- Job: press a moulded body shell up against a clamping bar, so that it neither rattles nor is held rigidly.
- Below: a flat metal deck. Above: the shell's underside, nominally 4 mm over the deck. The shell's wall thickness varies from one moulding to the next.
- Two steel sleeves, 8 mm across, stand on the deck 30 mm either side of the pad's middle. They carry the bolt load.
- The shell has a 13 mm hole round each sleeve and must be free to creep sideways as it swells.
- The clamping bar above the shell is 160 mm long and 15 mm wide, on the same centre line.
- The deck is clear for 17 mm either side of that line.
- Outdoors, damp. 800 a year.

The gap is 4 mm and it varies, so the pad has to be a spring, not a spacer. I use foam 6 mm thick. It is squeezed by a third at the nominal gap and still presses if a thin wall opens the gap to 5 mm. The sleeves take the bolts' preload, so the foam is never crushed further than the gap.

The pad is 160 mm long, like the bar that it pushes against, and 18 mm wide. That puts 1.5 mm of foam beyond each side of the bar and leaves 2.5 mm beside each 13 mm hole in the shell. Two 8.2 mm holes drop over the sleeves and locate the pad.

It is a flat outline, laser-cut from sheet, so no die is needed. The corners have a 3 mm radius.

CAD program (CadQuery, mm):

```python
"""Deck pad."""

import cadquery as cq

DECK_FOAM_T = 6
SLEEVE_D = 8  # steel sleeves take the bolts' preload
CLEAT_L = 160
CLEAT_W = 15
CLEAT_BOLTS = (-30, 30)

cushion = (
    cq.Workplane("XY")
    .rect(CLEAT_L, CLEAT_W + 3)
    .extrude(DECK_FOAM_T)
    .edges("|Z")
    .fillet(3)
    .faces(">Z")
    .workplane(origin=(0, 0, DECK_FOAM_T))
    .pushPoints([(x, 0) for x in CLEAT_BOLTS])
    .hole(SLEEVE_D + 0.2)
)

result = cushion
```
